- The operator clears jams beside a vibrating bowl and may brush the rim of its outer ledge. Make that rim safe to touch.
- Measure heights from the ledge's top face, and radii from a line square to that face, through the point where the bowl's axis meets it. The ledge slopes 5 degrees, so this line leans 5 degrees from the bowl's axis.
- The ledge is stainless, 3 mm thick, with its rim at 184 mm radius.
- The side that faces the operator runs from 211 to 270 degrees.
- Above it, a guide rail reaches out to 183 mm radius; its underside is 8 mm over the ledge.
- The ledge shakes with the bowl at 60 Hz, and nothing on it may rattle.
- Yearly need: ten.

A hand should meet a smooth upright face instead of the rim of a thin plate. A steel band round the rim gives that, and it is 7 mm high. Set level with the ledge's underside, it covers the 3 mm plate and rises 4 mm above it, still 4 mm below the guide rail.

Its inner radius is 184.1 mm. The 0.1 mm gap lets it slip over the rim, yet is small enough to weld across, and a welded band cannot rattle.

A strip 2 mm thick is laser-cut from stainless steel 304 and rolled to the radius. It is about 190 mm long, short enough to tumble, which rounds all its edges at once. Polishing then finishes the face.

CAD program (CadQuery, mm):

```python
"""Ledge edging; z = 0 is level with the ledge's underside, 3 mm below its top face."""

import cadquery as cq

LEDGE_OUT = 184
LEDGE_TO = 270
GUIDE_FROM = 211
GUIDE_T = 2
EDGING_H = 7

result = (
    cq.Workplane("XZ")
    .moveTo(LEDGE_OUT + 0.1, 0)
    .rect(GUIDE_T, EDGING_H, centered=False)
    .revolve(LEDGE_TO - GUIDE_FROM, (0, 0, 0), (0, 1, 0))
    .rotate((0, 0, 0), (0, 0, 1), GUIDE_FROM)
)
```
